- Closes the underside of a flat water chamber round the intake of a pool cleaner. The chamber holds 1.8 bar and must stay tight for the product's life.
- Datum: the intake's centre, x forward, and the lower face of the chamber's lid.
- The lid is ASA with walls 2.2 mm thick along its whole outline.
- The lid's outline: a ring of 30.2 to 45.8 mm radius; three fingers 9.6 mm wide, at 60, 180 and 300 degrees, reaching in to 17.2 mm from the centre; a disc of 16.8 mm radius at x = -55; an arm 16.6 mm wide from there to x = -106; a spur 14.6 mm wide from there to (-69, 54).
- Below, the rim of the intake, 60 to 64.8 mm across, lies 2.2 mm under the lid's face.
- Pool water, up to 35 °C.
- 60,000 a year.

A seam this long and winding has to be closed in one stroke, so I weld the tray to the lid ultrasonically and mould it in the same ASA. The 2.2 mm between lid and intake rim sets its height. The underside is flat, so the welding horn bears 2 mm from the seam everywhere.

A ridge 0.65 mm wide and 0.5 mm high follows the middle of the lid's wall and melts first. It stands in a trough 0.2 mm deep that takes the flash behind a 0.5 mm rim. Just inside the lid's wall, with 0.1 mm to spare, runs a tongue that rises 1.5 mm above the rim and centres the two halves before the weld.

The water pushes the tray away from the lid, so the tray hangs from the weld. The widest span between weld lines is about 31 mm, at the disc. Taken as a freely supported plate 2 mm thick, it sees 1.26 x 0.18 x 15.6² / 2² = 14 MPa, which ASA carries. The weld's strength needs a burst test.

The model, in build123d:

```python
"""Manifold tray. The lid's lower face lies at z = 18.7 (WELD_Z), not at z = 0."""

import functools
import math
from build123d import *

SHAFT_X = -36
TURBINE_Y = 41
VANE_H = 12.5
JET_R = 31.5
MOUTH_R = 30
PIPE_X = -55
TRAY_Z = 16.5
RING_R = 46
MANIFOLD_WALL = 2.2
WELD_Z = TRAY_Z + MANIFOLD_WALL
RIDGE_H = 0.5
RIDGE_W = 0.65
TROUGH = 0.2
JET_CIRCLE = 22
NOZZLE_AT = (SHAFT_X - JET_R, TURBINE_Y + VANE_H / 2)
SWEEP_TAP = -98
ARM_W = 17


def lean(height, degrees):
    return height * math.tan(math.radians(degrees))


def spun(points, at=Location()):
    """A body of revolution about z from (radius, z) corners."""
    return Solid.revolve(Face(Wire.make_polygon([(r, 0, z) for r, z in points])), 360, Axis.Z).moved(at)


def outline(corners, inset, z):
    """A polygon, counter-clockwise, drawn in by inset; a corner's third number is its radius."""
    points, sharp = [Vector(c[0], c[1], z) for c in corners], []
    for a, b, c in zip(points[-1:] + points, points, points[1:] + points):
        u, v = (b - a).normalized(), (c - b).normalized()
        sharp.append((b + Vector(0, 0, 1).cross(u + v) * (inset / (1 + u.dot(v))), u, v))
    if len(corners[0]) == 2:
        return Wire.make_polygon([p for p, _, _ in sharp])
    arcs = []
    for (p, u, v), corner in zip(sharp, corners):
        reach = (corner[2] - inset) * math.tan(math.acos(u.dot(v)) / 2)
        arcs.append(Edge.make_tangent_arc(p - u * reach, u, p + v * reach))
    return Wire([e for a, b in zip(arcs, arcs[1:] + arcs) for e in (a, Edge.make_line(a @ 1, b @ 0))])


def strip(a, b, width):
    """The corners of a band from a to b."""
    n = Vector(a[1] - b[1], b[0] - a[0]).normalized() * (width / 2)
    return [(p[0] + k * n.X, p[1] + k * n.Y) for p, k in ((a, -1), (b, -1), (b, 1), (a, 1))]


def around(shape, count, start=0.0):
    return [shape.rotate(Axis.Z, start + k * 360 / count) for k in range(count)]


def manifold_body(inset, z0, z1, draft=1):
    """The ring round the intake with its three arms and two spurs; inset at the weld, and widening upward by draft."""
    fade = lambda z: inset + 0.2 + lean(WELD_Z - z, draft)
    disc = lambda x, y, r: spun([(0, z0), (r - fade(z0), z0), (r - fade(z1), z1), (0, z1)], Pos(x, y))
    band = lambda a, b, width: Solid.make_loft([outline([(*p, width / 2 - 0.5) for p in strip(a, b, width)], fade(z), z) for z in (z0, z1)], ruled=True)
    with BuildPart() as body:
        add(spun([(MOUTH_R + fade(z0), z0), (RING_R - fade(z0), z0), (RING_R - fade(z1), z1), (MOUTH_R + fade(z1), z1)]))
        add(around(band((JET_CIRCLE - 5, 0), (RING_R - 3, 0), 10), 3, 60))
        add([disc(PIPE_X, 0, 17), band((SWEEP_TAP - 8, 0), (PIPE_X, 0), ARM_W), band((PIPE_X - 2, 0), (NOZZLE_AT[0] - 1.6, NOZZLE_AT[1] + 7.3), 15)])
    return body.part


def manifold_band(outer, inner, z0, z1, draft):
    """A ridge that follows the manifold's outline between two insets, and narrows upward by draft."""
    return manifold_body(outer, z0, z1, -draft) - manifold_body(inner, z0 - 0.1, z1 + 0.02, draft)


@functools.cache
def make_manifold_tray():
    """The manifold's floor. It is flat underneath, so that the welding horn bears 2 mm from the whole seam."""
    floor, middle, half = WELD_Z - TROUGH, MANIFOLD_WALL / 2 + 0.1, RIDGE_W / 2 - lean(TROUGH, 30)
    with BuildPart() as tray:
        add(manifold_body(0, TRAY_Z, WELD_Z))
        add(manifold_body(0.5, floor, WELD_Z + 1), mode=Mode.SUBTRACT)  # takes the flash
        add(manifold_band(middle - half, middle + half, floor, floor + RIDGE_H, 30))  # the energy director
        add(manifold_band(MANIFOLD_WALL + 0.1, MANIFOLD_WALL + 1.4, floor, WELD_Z + 1.5, 4))  # the tongue that locates it for welding
    return tray.part


result = make_manifold_tray()
```
